Fitters set a robot's axes to zero by eye, and this small pointer shows them the place. It is screwed to a flat pad on one side of a joint. On the other side stands either a drilled dot of 3 mm or a second pointer of the same kind, face to face.

Take the reading line as y = 0, with x toward the mate. The pad reaches from x = −20 to 8 and is 60 wide. It has two M6 threads at x = −8, y = ±18. One of the four pointers sits on the base's open deck instead, which reaches to x = 18. Its dot is at x = 60, 72 mm above the deck; the only other dot is at x = 32, 10 mm above the pad. Where two pointers face each other, the line midway between them is x = 23.5, and neither may reach it. The pointer carries no load, but it gets knocked and sees weld spatter. It must allow a small correction when it is first set. There are four on each robot, 6,000 a year.

A flat pointer needs only an outline, so it is laser-cut from 3 mm mild steel, tumbled and painted. That thickness stands a knock without bending.

It is 56 wide and runs from x = −18 to 22. It overhangs the pad by 14 mm to bring the mark close to its mate, and still keeps 1.5 mm back from the limit. The mark is a V notch in the front edge, 6 wide and 6 deep, with its point on the reading line. Being cut through, it can't be painted over, and it frames the nearer 3 mm dot or faces a second notch equally well. The base's dot stands 69 mm above the pointer, too far to be framed, so there the fitter looks from straight ahead and brings the dot over the notch's point.

The holes are 7 mm for M6 screws, which gives 0.5 mm each way to set it. The four outer corners are rounded to 3 mm.

CAD program (CadQuery, mm):

```python
"""Zero plate. Its notch marks the axis's zero."""

import cadquery as cq

SHEET = 3.04

result = (
    cq.Workplane("XY", origin=(-18, 0, 0))
    .box(40, 56, SHEET, centered=(False, True, False))
    .edges("|Z")
    .fillet(3)
    .faces(">Z")
    .workplane(origin=(0, 0, SHEET))
    .pushPoints([(-8, -18), (-8, 18)])
    .hole(7)
    .polyline([(22, 3), (16, 0), (22, -3)])
    .close()
    .cutThruAll()
)
```
